- Needed: 60,000 a year, to space two rows of 4.5 mm balls between the middle and inner members of a drawer-type rail.
- Datum: x from the rail's front, y from its centreline, z from its back.
- Ball centres: y ±13.89, z 8.37.
- Motion: 160 mm along x, between a guide block ending at x 24 and two stops at x 438.5, y ±12.7.
- Below: the middle member's web, top at z 5.7 within y ±7, sloping at 45° to 2.85 from y ±11.3.
- Above: a latch that passes at z 7.2; the inner member's legs reach out to y ±12.4 and down to z 5.75.
- With the inner member taken out, no ball may drop, and the cage must clip to two prongs on the block. These are 5.2 wide overall, with barbs 6.8 wide whose holding faces start at x 35.2.
- Also with the inner member out, the M4 pan-head screws that fix the rail to its bracket go in through the cage's web. Their heads are 8 mm across.
- Greased, dry room; only skidding balls load it, with about 15 N besides the friction from the chassis's weight.

Between the web and the latch there is 1.5 mm, so I choose 0.5 mm galvanised strip, punched and then rolled to a channel. It clears the web by 0.3 mm and the latch by 0.7 mm, and follows the web's slopes down to its legs.

The stops stand 414.5 mm apart and the cage travels 160 mm, which leaves 254.5 mm. Twenty pockets at 12.7 mm pitch make it 254 mm long.

The legs stand inside the ball centres, and their pockets are 4.3 mm wide. A 4.5 mm ball can't pass inwards through them, and the middle member's raceway holds it from outside, so the rows stay put when the inner member is out.

At the front a keyhole takes the prongs. Its neck is 5.6 mm wide, so each barb has to flex by 0.6 mm before it opens into the 8 mm hole behind. Nine windows, 15 × 9 mm, are punched along the web.

The part in CadQuery (millimetres):

```python
"""Inner cage. x runs back from its own front end, which lies at the rail's x 184.5 when shut; y and z are the rail's."""

from math import copysign, cos, radians, sin
import cadquery as cq

HEIGHT = 45
DEPTH = 12.7
T, R = 1.2, 1.2  # strip and inside bend radius of the three members
BALL = 4.5  # graded to the gauged raceways
PRELOADS = 0.03, 0.005  # outer and inner rows; the inner so light that its member skids out by hand
RACE = 0.52 * BALL
OUTER_SHIFT, INNER_SHIFT = (RACE - (BALL - preload) / 2 for preload in PRELOADS)  # a raceway's centre lies so far beyond its ball's
LEAN = 24
SIN, COS = sin(radians(LEAN)), cos(radians(LEAN))
CORNER = R + T + RACE  # from a raceway's centre to that of the web's corner
OUTER_BALL_Y = HEIGHT / 2 - T - RACE + OUTER_SHIFT
INNER_BALL_Y = OUTER_BALL_Y + OUTER_SHIFT + INNER_SHIFT - (2 * RACE + T) * COS
INNER_BALL_Z = DEPTH - R - T - CORNER * SIN
OUTER_BALL_Z = INNER_BALL_Z - (2 * RACE + T) * SIN
MIDDLE_Z = OUTER_BALL_Z - CORNER * SIN - R - T
RIB_Z = 4.5
RAMP = 45
RIB_TOP = RIB_Z + T
WINDOW_W = 9
CAGE_T = 0.5
CAGE_PITCH = 12.7
CAGE_BALLS = 20
CAGE_L = CAGE_PITCH * CAGE_BALLS
CAGE_PLAY, CAGE_RIB, CAGE_TOP = 0.3, 7.9, 11.7
CAGE_Y, POCKET = INNER_BALL_Y - 1.25, 4.3  # legs stand inside the ball rows, so that no ball drops out
CAGE_Z = RIB_TOP + CAGE_PLAY
CAGE_WINDOW_L = 15
KEYHOLE_X, KEYHOLE_D, KEYHOLE_NECK = 13.2, 8, 5.6  # takes the block's prongs


def joggle(t, radius, angle, rise):
    """The sloped flat between the two bends of a step, and the width that the step takes."""
    a, radii = radians(angle), 2 * radius + t
    flat = (rise - radii * (1 - cos(a))) / sin(a)
    return flat, radii * sin(a) + flat * cos(a)


CAGE_RAMP_L, CAGE_RAMP_W = joggle(CAGE_T, CAGE_T, RAMP, RIB_Z - MIDDLE_Z)
CAGE_LEG_Z = MIDDLE_Z + T + CAGE_PLAY + 2 * CAGE_T
CAGE_PATH = [(CAGE_RIB, -RAMP, CAGE_T), (CAGE_RAMP_L, RAMP, CAGE_T),
             (CAGE_Y - CAGE_T - CAGE_RIB - CAGE_RAMP_W, 90, CAGE_T), (CAGE_TOP - CAGE_LEG_Z, 0, 0)]
CAGE_POCKETS = [(i + 0.5) * CAGE_PITCH for i in range(CAGE_BALLS)]
CAGE_WINDOWS = [i * CAGE_PITCH for i in range(3, CAGE_BALLS, 2)]


def centre_line(path, start, t):
    """Points and headings along flats and bends that start along +x: both ends, and the start, middle and end
    of each bend; t is added to the diameter of each bend."""
    (x, y), way = start, 0
    stations = [(x, y, way)]
    for flat, angle, radius in path:
        x, y = x + flat * cos(way), y + flat * sin(way)
        stations.append((x, y, way))
        if angle:
            r = copysign(radius + t / 2, angle)
            cx, cy = x - r * sin(way), y + r * cos(way)
            for _ in range(2):
                way += radians(angle) / 2
                x, y = cx + r * sin(way), cy - r * cos(way)
                stations.append((x, y, way))
    return stations


def bent(path, t, z):
    """The section of a strip that starts level, its underside at z, and follows the path to one side."""
    stations = centre_line(path, (0, z + t / 2), t)
    lower, upper = ([(x + d * sin(way), y - d * cos(way)) for x, y, way in stations] for d in (t / 2, -t / 2))
    section = cq.Workplane("YZ").moveTo(*upper[0])
    for side in (lower, upper[::-1]):
        section = section.lineTo(*side[0])
        for i in range(1, len(side) - 1, 3):
            section = section.lineTo(*side[i]).threePointArc(side[i + 1], side[i + 2])
        section = section.lineTo(*side[-1])
    return section.close()


cage = bent(CAGE_PATH, CAGE_T, CAGE_Z).extrude(CAGE_L).mirror("XZ", union=True)

windows = (
    cq.Workplane("XY")
    .pushPoints([(x, 0) for x in CAGE_WINDOWS])
    .slot2D(CAGE_WINDOW_L, WINDOW_W)
    .extrude(DEPTH)
)
keyhole = (
    cq.Workplane("XY")
    .center(KEYHOLE_X, 0)
    .circle(KEYHOLE_D / 2)
    .extrude(DEPTH)
    .union(cq.Workplane("XY").center(KEYHOLE_X / 2, 0).rect(KEYHOLE_X, KEYHOLE_NECK).extrude(DEPTH))
)
cage = cage.cut(windows).cut(keyhole)

for y in (-CAGE_Y, CAGE_Y):
    pockets = (
        cq.Workplane("XZ", origin=(0, y, 0))
        .pushPoints([(x, INNER_BALL_Z) for x in CAGE_POCKETS])
        .circle(POCKET / 2)
        .extrude(CAGE_T, both=True)
    )
    cage = cage.cut(pockets)

result = cage
```
